This shaft carries a drone's propeller at the top and its gear at the bottom, and runs in two bushes between. Measure everything upward from the gear hub's lower face.

- Gear: plastic hub, 0 to 6.9 mm, bore 2.52 mm, pressed on.
- Thrust washer: 2.7 mm bore, 6.9 to 7.4 mm.
- Bushes: oil-soaked bronze, 2.5 mm bore, at 7.6 to 10.6 and 27 to 30 mm.
- Propeller: round 2.5 mm bore from 30.2 mm, then a hexagonal socket, 2.12 mm across flats, from 34.2 to 39.2 mm. An M1.4 × 4 thread-forming screw comes down through its 1.2 mm roof.

The propeller pulls up with 0.7 N and takes 10.5 mN m at 5,500 rpm, or 13 mN m when jammed. The pull must not rest on the press fit. Owners change propellers, so the screw is driven more than once. Output is 400,000 shafts a year.

At 400,000 a year the shaft is headed from C10C wire, with its hexagon and hollow formed in the same blow sequence. It is then ground and nickel plated, with no turning or milling.

A head 4 mm across and 0.8 mm thick sits under the gear's hub. Lift pulls it against the hub, so the press fit carries only torque. The seat is 2.6 mm across and ends 0.8 mm inside the hub, clear of the washer. Above it the journal is 2.47 mm, which leaves 0.03 mm in the bushes.

The top 5.5 mm is a hexagon of 2.1 mm across flats. Its corners measure 2.42 mm, so it passes through the bushes when the shaft is fitted from below. A hollow of 1.25 mm, 3.5 mm deep, takes the screw, which engages for 2.8 mm. Taken as a 2.1 mm tube round the 1.4 mm thread, this end sees 13 / 1.46 mm³ = 8.9 MPa in torsion. Overall length is 40 mm.

The model, in build123d:

```python
"""Rotor shaft, propeller end up. The gear hub's lower face, the brief's datum, is at z = -11."""

import math
from build123d import *

CARRIER_FOOT = -3.2
BUSH_FOOT = CARRIER_FOOT - 0.2
END_PLAY = 0.4
SHIM_T = 0.5
GEAR_FOOT = -11
GEAR_HUB_TOP = BUSH_FOOT - END_PLAY / 2 - SHIM_T
SEAT_TOP = GEAR_HUB_TOP - 0.8  # the shaft's knurled seat ends inside the hub; the knurl is left out of the model
SHAFT_D, SHAFT_PLAY, SHAFT_SEAT, SHAFT_HEAD, SHAFT_HEAD_T, SHAFT_TOP = 2.5, 0.03, 2.6, 4, 0.8, 28.2
KEY_FLATS, KEY_L = 2.1, 5.5  # the hexagon that drives the propeller
CORE_D = 1.25
CORE_L = 3.5
SUB = Mode.SUBTRACT


def shaft_profile(journal):
    """Half of the shaft's section, with its journal at some diameter and its key still round."""
    seat, head, key, core = SHAFT_SEAT / 2, SHAFT_HEAD / 2, KEY_FLATS / math.sqrt(3), CORE_D / 2
    bottom, shoulder = GEAR_FOOT - SHAFT_HEAD_T, SHAFT_TOP - KEY_L
    ground = [(seat, SEAT_TOP), (journal / 2, SEAT_TOP)] * (journal < SHAFT_SEAT)
    return [(0, bottom), (head - 0.25, bottom), (head, bottom + 0.25), (head, GEAR_FOOT), (seat, GEAR_FOOT), *ground, (journal / 2, shoulder), (key, shoulder),
            (key, SHAFT_TOP - 0.25), (key - 0.25, SHAFT_TOP), (core + 0.1, SHAFT_TOP), (core, SHAFT_TOP - 0.1), (core, SHAFT_TOP - CORE_L), (0, SHAFT_TOP - CORE_L)]


with BuildPart() as shaft:
    with BuildSketch(Plane.XZ):
        Polygon(*shaft_profile(SHAFT_D - SHAFT_PLAY), align=None)
    revolve()
    with BuildSketch(Plane.XY.offset(SHAFT_TOP)):
        Circle(SHAFT_D)
        RegularPolygon(KEY_FLATS / 2, 6, major_radius=False, mode=SUB)
    extrude(amount=-KEY_L, mode=SUB)

result = shaft.part
```
